- Keeps a handcuff's pawl in the ratchet, and also holds a small lock cam in either of two positions.
- Datum: pawl pivot, x toward the chain.
- Pivot pillar: 5.35 mm for the first 1.88 mm above the pawl's web, 4.35 mm from there up. Height free above the pawl's web: 3.39 mm.
- Pawl: has a step at y = -4.4 to press on, toward the bow. It needs about 60 N mm when seated and less than 90 N mm when lifted 11.6 degrees.
- Cam: axis at (7.2, 5.5), with a lobe 1.8 mm wide that reaches 6.5 mm. The lobe points 86 degrees below x when free and 60 degrees below when locked. It must snap between the two, with at most 15 N on a lever 11.2 mm long.
- Greased, in a closed case.
- 400,000 a year.

Both jobs lie round one pillar, so one torsion spring can do them: a straight leg for the pawl and a kinked arm for the cam.

The height allows 2.6 turns of 0.9 mm wire: 2.38 + 0.9 = 3.28 mm. At 6.7 mm mean diameter the coil clears the pillar's thick part, which guides its lower two turns, by 0.45 mm on diameter, and its rate is about 2 N mm a degree. Wound 32 degrees past its free shape, it gives 64 N mm with the pawl seated and 87 N mm at full lift. The model shows it so wound, with the pawl seated; it must be coiled to its free shape, 2.5 turns at 6.94 mm mean diameter. The wire then sees about 1,350 MPa with the coil's curvature counted, which calls for music wire.

Two bends at the arm's end, of 80 and 72 degrees in opposite directions, form a hollow and a crest. The lobe rests in the hollow when free and snaps over the crest to lock. The snap force is still to be tested.

The spring is phosphated and oiled.

The model, in FreeCAD:

```python
"""Pawl spring as fitted, wound 32 degrees past its free shape.

Origin on the coil's axis, 0.45 mm above the pawl's web. In the case this frame
is turned 96 degrees clockwise, with its origin at (-0.19, 0.11) from the pawl's pivot.
"""

import math

import FreeCAD as App
import Part
from FreeCAD import Vector

SPRING_WIRE = 0.9
SPRING_R = 3.35
SPRING_PITCH = 0.92
SPRING_SWEEP = 932
SPRING_LEG = 7
SPRING_ARM = 6.2
KINK_R, KINKS = 1.4, [(80, 0.4), (-72, 0.6)]  # bend and straight: a hollow that holds the cam free, and a crest that it snaps over to lock


def polar(r, angle):
    a = math.radians(angle)
    return Vector(r * math.cos(a), r * math.sin(a), 0)


def spring_path():
    leg = Part.makeLine(Vector(SPRING_R, SPRING_LEG, 0), Vector(SPRING_R, 0, 0))
    coil = Part.makeHelix(
        SPRING_PITCH, SPRING_PITCH * SPRING_SWEEP / 360, SPRING_R, 0, True
    ).Edges[0]
    heading = -90 - SPRING_SWEEP
    start = coil.valueAt(coil.LastParameter)
    end = start + polar(SPRING_ARM, heading)
    edges = [leg, coil, Part.makeLine(start, end)]
    for bend, length in KINKS:
        side = math.copysign(90, bend)
        center = end + polar(KINK_R, heading + side)
        middle = center + polar(KINK_R, heading + bend / 2 - side)
        start = center + polar(KINK_R, heading + bend - side)
        edges.append(Part.Arc(end, middle, start).toShape())
        heading += bend
        end = start + polar(length, heading)
        edges.append(Part.makeLine(start, end))
    return Part.Wire(edges)


path = spring_path()
d = SPRING_WIRE

profile = Part.Wire(
    Part.makeCircle(d / 2, Vector(SPRING_R, SPRING_LEG, 0), Vector(0, -1, 0))
)
result = path.makePipeShell([profile], True, False)
Part.show(result)
```
